- **Role:** holds the tools of a four-station bolt press in line. The forming force passes through the dies into a plate behind, at x = 190.
- **Datum:** x = 0 at the die faces, pointing back; y = 0 the press's middle; z = 0 the die line.
- **Dies:** four, 86 in diameter, 190 long, at y = ±55 and ±165, each with a clamping flat on top at x = 95, z = 38.
- **Cut-off die:** 63 in diameter, 69 long, face at x = 12, y = 335, clamping flat at x = 47, z = 28; wire comes through from behind. Cutting pushes it sideways with up to 88 kN.
- **Knife:** sweeps in front of it between x = −8.3 and 11.7, as far as y = 243.
- **Pusher pin:** 10.7 in diameter, at y = 275.
- **Spray bar:** lies on top from x = 0 to 44, y = −200 to 310; its two M5 screws, at x = 35, y = −110 and 200, reach 10 into the block.
- **Bed:** seat at z = −100, with a key 36 wide standing 8 proud from x = 50 on; M20 threads at x = 55 and 145, y = −236 and 238.
- **Tools change often;** forming oil everywhere. 20 a year.

Position matters here more than strength, since the blow bypasses the block. One solid piece, 190 x 665 x 190 mm, lets all the seats be bored in one setting. Between the 86 mm seats 24 mm of steel remains. Heat-treated 42CrMo4 keeps the bores true through many tool changes.

The front is stepped back 12 mm from y = 237 outward. The knife passes there with 0.3 mm in front of the cut-off die's face and 6 mm at its tip.

The 88 kN from cutting goes into the key. About 122 mm of its straight side bears on the block, so 88,000/(122 x 8) = 90 N/mm². But the force acts at x = 12, which is 117 mm in front of the middle of that length. The screws' grip must hold the turning moment, 88 x 0.117 = 10.3 kN m, or the key's front end is overloaded. They stand 241 mm from their common middle, so at a friction of 0.1 each needs 10.3/(4 x 0.1 x 0.241) = 107 kN, about half of what an M20 of class 12.9 gives. The keyway runs the full length, so it can be milled straight through.

Four M20 screws go down through deep counterbores. Each tool is held by an M16 set screw from above, so it can be freed without lifting the block. The pusher's 10.8 mm hole is gun-drilled, as it is 16 diameters long.

The model, in build123d:

```python
"""Die block."""

import math
from build123d import *

WIRE_Y = 335
DIE_PITCH = 110
STATIONS = [(1.5 - k) * DIE_PITCH for k in range(4)]
PICK_UP = STATIONS[0] + DIE_PITCH
DIE = (86, 190)
CUT_OFF_DIE = (63, 69)
CUT_X = 12
ADD, CUT = Mode.ADD, Mode.SUBTRACT
AXES = {"X": Vector(1, 0, 0), "Y": Vector(0, 1, 0), "Z": Vector(0, 0, 1)}
PITCH_OF = {4: 0.7, 5: 0.8, 6: 1, 8: 1.25, 10: 1.5, 12: 1.75, 16: 2, 20: 2.5, 24: 3, 30: 3.5, 36: 4}
KEY_ROOM = 0.3
CLEAR_OF = {4: 4.5, 5: 5.5, 6: 6.6, 8: 9, 10: 11, 12: 13.5, 16: 17.5, 20: 22, 24: 26, 30: 33, 36: 39}
KEYS = {28: (8, 7, 4), 35: (10, 8, 5), 45: (14, 9, 5.5), 50: (14, 9, 5.5), 60: (18, 11, 7), 80: (22, 14, 9), 90: (22, 14, 9), 100: (28, 16, 10),
        110: (28, 16, 10), 120: (32, 18, 11), 150: (36, 20, 12), 200: (45, 25, 15)}  # DIN 6885: width, height, depth in the shaft


def point(axis, along, u=0, v=0):
    """Across X, u and v are y and z; across Y, x and z; across Z, x and y."""
    return {"X": (along, u, v), "Y": (u, along, v), "Z": (u, v, along)}[axis]


def across(axis, along):
    return {"X": Plane.YZ.offset(along), "Y": Plane.XZ.offset(-along), "Z": Plane.XY.offset(along)}[axis]


def facing(way, x=0, y=0, z=0):
    """A place whose own z points that way."""
    return Location((x, y, z), {"+X": (0, 90, 90), "-X": (0, -90, -90), "+Y": (-90, 0, 180), "-Y": (90, 0, 0), "+Z": (0, 0, 0), "-Z": (180, 0, 0)}[way])


def polar(r, angle, about=(0, 0)):
    return about[0] + r * math.cos(math.radians(angle)), about[1] + r * math.sin(math.radians(angle))


def bearing_of(a, b):
    return math.degrees(math.atan2(b[1] - a[1], b[0] - a[0]))


def grid(us, vs):
    return [(u, v) for u in us for v in vs]


def both(n):
    return -n, n


def oblong(u0, u1, v0, v1, r=0):
    return [(u0, v0, r), (u1, v0, r), (u1, v1, r), (u0, v1, r)]


def path(corners, closed=False):
    """Lines through corners (u, v) or (u, v, radius)."""
    runs = []
    for k, c in enumerate(corners):
        p, r = c[:2], c[2] if len(c) > 2 else 0
        if r:
            back, on = bearing_of(p, corners[k - 1]), bearing_of(p, corners[(k + 1) % len(corners)])
            half = ((on - back + 180) % 360 - 180) / 2
            leg = r / abs(math.tan(math.radians(half)))
            runs.append((polar(leg, back, p), polar(math.hypot(leg, r) - r, back + half, p), polar(leg, on, p)))
        else:
            runs.append((p,))
    with BuildLine() as line:
        for k, run in enumerate(runs):
            if (k or closed) and math.dist(runs[k - 1][-1], run[0]) > 1e-6:
                Line(runs[k - 1][-1], run[0])
            if len(run) == 3:
                ThreePointArc(*run)
    return line.wire()


def raise_face(axis, a, b, face, mode=ADD):
    with BuildSketch(across(axis, min(a, b))) as sketch:
        add(face)
    extrude(sketch.sketch, abs(b - a), dir=AXES[axis], mode=mode)


def prism(axis, a, b, corners, mode=ADD):
    raise_face(axis, a, b, Face(path(corners, True)), mode)


def block(xs, ys, zs, mode=ADD):
    with Locations((min(xs), min(ys), min(zs))):
        Box(*(abs(s[1] - s[0]) for s in (xs, ys, zs)), align=Align.MIN, mode=mode)


def boss(axis, a, b, d, *at, mode=ADD):
    with Locations(*[facing("+" + axis, *point(axis, (a + b) / 2, *p)) for p in at or [(0, 0)]]):
        Cylinder(d / 2, abs(b - a), mode=mode)


def bore(axis, a, b, d, *at):
    boss(axis, a, b, d, *at, mode=CUT)


class Screws:
    """A set of screws that point one way: their heads bear at seat, and the tapped piece begins at face."""

    def __init__(self, kind, d, length, way, seat, face, at):
        self.kind, self.d, self.length, self.seat, self.face, self.at = kind, d, length, seat, face, at
        self.way, self.axis, self.sign = way, way[1], int(way[0] + "1")
        self.name, self.hole, self.counterbore = f"{kind} M{d}x{length}", CLEAR_OF[d], round(1.5 * d + 3)

    def clear(self, sunk=0):
        bore(self.axis, self.seat, self.face, self.hole, *self.at)
        if sunk:
            bore(self.axis, self.seat, self.seat - self.sign * sunk, self.counterbore, *self.at)

    def tap(self, through=0):
        depth = through or self.length - self.sign * (self.face - self.seat) + (5.5 if self.d > 24 else 3.2) * PITCH_OF[self.d]  # room for the tap's lead
        bore(self.axis, self.face, self.face + self.sign * depth, self.d, *self.at)

    def places(self):
        return [facing("+-"[self.sign > 0] + self.axis, *point(self.axis, self.seat, *p)) for p in self.at]


CAP = "Cap screw"
SET = "Set screw"
DIE_BLOCK_Y, DIE_BLOCK_Z, BLOCK_EDGE, KNIFE_STEP = (-265, 400), (-100, 90), 4, PICK_UP - 38
DIE_FLAT = (DIE[1] / 2, 38)
CUT_OFF_FLAT = (35, 28)
DIE_BLOCK_SCREWS = Screws(CAP, 20, 160, "-Z", DIE_BLOCK_Z[1] - 62, DIE_BLOCK_Z[0], grid((55, 145), (-236, 238)))
DIE_SCREWS = Screws(SET, 16, 50, "-Z", DIE_FLAT[1] + 50, DIE_BLOCK_Z[1], grid(DIE_FLAT[:1], STATIONS))
CUT_OFF_SCREW = Screws(SET, 16, 50, "-Z", CUT_OFF_FLAT[1] + 50, DIE_BLOCK_Z[1], [(CUT_X + CUT_OFF_FLAT[0], WIRE_Y)])
PIN_GUIDE = 10.8
DIE_KEY, DIE_KEY_X = (150, 180), 140  # DIN 6885, 36 x 20: it lines up die block and backing plate with the bed
DIE_KEY_SEAT = Pos(DIE_KEY_X, 0, DIE_BLOCK_Z[0] - KEYS[DIE_KEY[0]][2])
DIE_KEYWAY = oblong(*both(KEYS[DIE_KEY[0]][0] / 2), DIE_BLOCK_Z[0] - 1, DIE_KEY_SEAT.position.Z + KEYS[DIE_KEY[0]][1] + KEY_ROOM)
SPRAY_SCREWS = Screws(CAP, 5, 35, "-Z", DIE_BLOCK_Z[1] + 25, DIE_BLOCK_Z[1], grid([35], (-DIE_PITCH, 200)))

with BuildPart() as holder:
    block((0, DIE[1]), DIE_BLOCK_Y, DIE_BLOCK_Z)
    chamfer(holder.edges().filter_by(Axis.X), BLOCK_EDGE)
    bore("X", 0, DIE[1], DIE[0], *grid(STATIONS, [0]))
    block((0, CUT_X), (KNIFE_STEP, DIE_BLOCK_Y[1]), DIE_BLOCK_Z, CUT)
    bore("X", 0, CUT_X + CUT_OFF_DIE[1], CUT_OFF_DIE[0], (WIRE_Y, 0))
    bore("X", 0, DIE[1], 17, (WIRE_Y, 0))
    bore("X", 0, DIE[1], PIN_GUIDE, (PICK_UP, 0))
    prism("X", 0, DIE[1], DIE_KEYWAY, CUT)
    DIE_BLOCK_SCREWS.clear(62)
    DIE_SCREWS.tap()
    CUT_OFF_SCREW.tap()  # these also take lifting eyes
    SPRAY_SCREWS.tap()

result = holder.part
```
